Pupils look down through this window at a small robot's display, and sometimes lean on it with 50 N. It lies in a recess 37.9 mm square with 1.05 mm corners, 1.05 mm deep, on a 0.25 mm adhesive film that leaves a 28.3 mm square clear in the middle, and should end flush with the top; the display's glass is 0.5 mm below its underside. The recess's floor is open for the display over 34 x 31.8 mm, 1.45 mm off centre along the longer side, which leaves a ledge only 0.5 mm wide at that end. Indoor use, 5,000 a year.

A flat window needs no mould, so it is laser cut from clear acrylic sheet, which resists scratches better than polycarbonate.

With the film, 0.8 mm of sheet fills the 1.05 mm recess and lies flush. At 37.6 mm square with 0.9 mm corners it has 0.15 mm play on each side, enough for the cut and for placing by hand.

A sheet this thin can't carry 50 N across the 34 x 31.8 mm opening by itself: as a plate clamped at its edges it would sink about 2 mm. It comes to rest on the display after 0.5 mm, and the glass and its support take the rest.

The model, in CadQuery:

```python
"""Lens."""

import cadquery as cq

LENS, LENS_R, LENS_T = 37.6, 0.9, 0.8

result = (
    cq.Workplane("XY")
    .rect(LENS, LENS)
    .extrude(LENS_T)
    .edges("|Z")
    .fillet(LENS_R)
)
```
